- The whole mouth of a robot hangs from this piece, between the two side plates of the head.
- Datum: the top face of the mouth's tray; x sideways from the middle, y to the rear from the centre of the arc of the curved band round the tray's front.
- Tray below: four M3 screws come up through it at x = ±6, y = 16.3 and 24.7.
- Side plates: inner faces at x = ±25.5. M3 screws come in from outside at 7.5 mm above the tray, y = 16.3 and 24.7.
- The mouth is built up on the bench and screwed in as a unit, so nobody can hold a loose nut inside.
- Load: the mouth's weight, and up to 65 N when the jaw's drive stalls with the jaw blocked at its front.
- 10 a year, indoors.

Screws arrive from below and from both sides, so a channel fits: a base on the tray and a lip up each side plate. I laser cut it from 1.5 mm aluminium 5052-H32 and bend it.

Loose nuts are ruled out and 1.5 mm aluminium is thin for M3 threads, so all eight screws go into self-clinching nuts. These set the sizes. They need 4.5 mm from hole centre to edge, so the lips are 12 mm high for a row at 7.5 mm. The channel is 18 mm long, which leaves 4.8 mm at each end.

At 65 N each half of the base carries 32.5 N over 16.5 mm, or 536 N mm. Across the holes 9.6 mm of width remains, so the stress is 536 / 3.6 = 149 MPa, below the sheet's yield for a pull through the middle. A pull off the middle adds twist, which is to be tested.

CAD program (build123d, mm):

```python
"""Jaw hanger. x and y are the brief's; the tray's top face lies at z = 10.5."""

import math
from build123d import *

MEDIUM = 1.5
CLINCH_HOLE = 4.2
RIGHT, LEFT = 1, -1  # as the viewer sees them
HEAD_IN = 25.5
TRAY_TOP = 10.5
HANGER_Y, HANGER_LIP, HANGER_ROW, HANGER_SCREWS, HANGER_X = (11.5, 29.5), 12, 7.5, (16.3, 24.7), 6
X, Y, Z = Vector(1, 0, 0), Vector(0, 1, 0), Vector(0, 0, 1)


def grid(width, height=0, y=0):
    return sorted({(sx * width / 2, y + sy * height / 2) for sx in (-1, 1) for sy in (-1, 1)})


def spot(origin, way=Z, across=None, side=RIGHT):
    """A place whose z points along way and whose x along across; on the left side its mirror image."""
    flip = lambda v: Vector(side * Vector(v).X, Vector(v).Y, Vector(v).Z)
    return Location(Plane(flip(origin), x_dir=None if across is None else flip(across), z_dir=flip(way)))


def outline(points, mode=Mode.ADD):
    """A polygon in the open sketch; a third number rounds that corner."""
    corners, runs = [Vector(*p[:2]) for p in points], []
    for k, (corner, point) in enumerate(zip(corners, points)):
        back, on = (corners[k - 1] - corner).normalized(), (corners[(k + 1) % len(corners)] - corner).normalized()
        r, half = (*point, 0)[2], math.acos(max(-1, min(1, back.dot(on)))) / 2
        runs.append([corner + back * (r / math.tan(half)), corner + (back + on).normalized() * (r / math.sin(half) - r), corner + on * (r / math.tan(half))] if r else [corner])
    edges = [Edge.make_three_point_arc(*run) for run in runs if len(run) == 3]
    edges += [Edge.make_line(a[-1], b[0]) for a, b in zip(runs, runs[1:] + runs[:1]) if (a[-1] - b[0]).length > 1e-6]
    face = Face(Wire(edges))
    add(face if face.normal_at().Z > 0 else -face, mode=mode)


def pierce(points, d):
    """Round holes in the open sketch."""
    with Locations(*points):
        Circle(d / 2, mode=Mode.SUBTRACT)


def drill(places, d, depth):
    """Round holes in the open part, each along the z of its place."""
    with Locations(*places):
        Hole(d / 2, depth)


def fold(wall, a, b, angle, t, radius=None):
    """Bends the sheet along the edge a to b of a wall (sketched on that plane, t thick); the metal runs on to the left of a to b,
    and a positive angle folds it up. Gives the next wall's plane: origin at the middle of the edge, x along it, y away from it."""
    radius = radius or t
    start, end, up = wall.from_local_coords(a), wall.from_local_coords(b), wall.z_dir
    along = (end - start).normalized()
    centre = (start + end) / 2 + up * (t + radius if angle > 0 else -radius)
    hinge = along if angle > 0 else -along
    section = Face(Wire.make_polygon([start, end, end + up * t, start + up * t]))
    add(Solid.revolve(section, abs(angle), Axis(centre, hinge)))
    swing = lambda v: v.rotate(Axis((0, 0, 0), hinge), abs(angle))
    return Plane(centre + swing((start + end) / 2 - centre), x_dir=along, z_dir=swing(up))


def flange(wall, a, b, angle, t, length, corner=2):
    """A fold with a plain flange of that flat length."""
    plane, half = fold(wall, a, b, angle, t), math.dist(a, b) / 2
    with BuildSketch(plane) as leaf:
        outline([(-half, 0), (half, 0), (half, length, corner), (-half, length, corner)])
    extrude(leaf.sketch, amount=t)
    return plane


def side_screws(points, x, side):
    """Places for screw holes at (y, z) on a face that looks outward at x."""
    return [spot((x, y, z), X, Y, side) for y, z in points]


def both_sides(points, x):
    return side_screws(points, x, RIGHT) + side_screws(points, x, LEFT)


HANGER_SEATS = [(x, y) for x, _ in grid(2 * HANGER_X) for y in HANGER_SCREWS]

base, edge, (front, back) = Plane.XY.offset(TRAY_TOP), HEAD_IN - 2 * MEDIUM, HANGER_Y
with BuildPart() as hanger:
    with BuildSketch(base):
        outline([(-edge, front), (edge, front), (edge, back), (-edge, back)])
        pierce(HANGER_SEATS, CLINCH_HOLE)
    extrude(amount=MEDIUM)
    flange(base, (edge, back), (edge, front), 90, MEDIUM, HANGER_LIP - 2 * MEDIUM)
    flange(base, (-edge, front), (-edge, back), 90, MEDIUM, HANGER_LIP - 2 * MEDIUM)
    drill(both_sides([(y, TRAY_TOP + HANGER_ROW) for y in HANGER_SCREWS], HEAD_IN), CLINCH_HOLE, MEDIUM)

result = hanger.part
```
